- Covers the bare metal shank at each end of a link that moves in front of a patient's face, so that hands and hair meet a smooth surface.
- The shank is Ø13 stainless. Measured from the pivot axis, it leaves a Ø24 boss at 12 mm, with a weld round its root, and ends at 62 mm.
- A thin M8 locknut, 13 mm across flats, bears on the shank's end and must stay reachable.
- On one of the two, a 2.5 mm cable tie sits 57 mm from the pivot axis and holds a light cord.
- No load beyond hands and cord. It must not slide or rattle.
- Disinfectant, room temperature.
- 200 a year.

Nothing here needs metal. Acetal stands wiping, turns cleanly from rod and stays put as a press fit, so no glue or screw is needed. A mould would not pay for 200 a year.

The bore is 12.9 mm on the 13 mm shank; that 0.1 mm of interference holds it. The sleeve is 45 mm long. With its outer end flush with the shank's, it starts 17 mm from the pivot and leaves 5 mm for the weld. The locknut stays free for a spanner.

The outside has five shallow ribs at 9 mm pitch, Ø16.6 at the crests and Ø15.4 at the roots, so the wall is never under 1.25 mm. Each crest has a 4.5 mm flat, and the tie lands on the last one.

The model, in OpenSCAD:

```openscad
// Link sleeve, outward along z from its inner end, which sits 17 mm from the pivot axis.

$fn = 96;
eps = 0.01;

SOCKET_D = 13;
SLEEVE_LENGTH = 45;
SLEEVE_RIBS = 5;
SLEEVE_ROOT = 15.4;
SLEEVE_CREST = 16.6;

SLEEVE_BORE = SOCKET_D - 0.1;
SLEEVE_PITCH = SLEEVE_LENGTH / SLEEVE_RIBS;

// Rows of diameter and z
SLEEVE_OUTSIDE = [
    for (k = [0 : SLEEVE_RIBS - 1])
        for (p = [[SLEEVE_ROOT, 0], [SLEEVE_CREST, 0.25], [SLEEVE_CREST, 0.75]])
            [p[0], (k + p[1]) * SLEEVE_PITCH],
    [SLEEVE_ROOT, SLEEVE_LENGTH]
];

// A solid turned piece about z, from rows of diameter and z.
module turned(outside) {
    rotate_extrude()
        polygon([
            [0, outside[0][1]],
            for (p = outside) [p[0] / 2, p[1]],
            [0, outside[len(outside) - 1][1]]
        ]);
}

difference() {
    turned(SLEEVE_OUTSIDE);
    translate([0, 0, -eps])
        cylinder(d = SLEEVE_BORE, h = SLEEVE_LENGTH + 2 * eps);
}
```
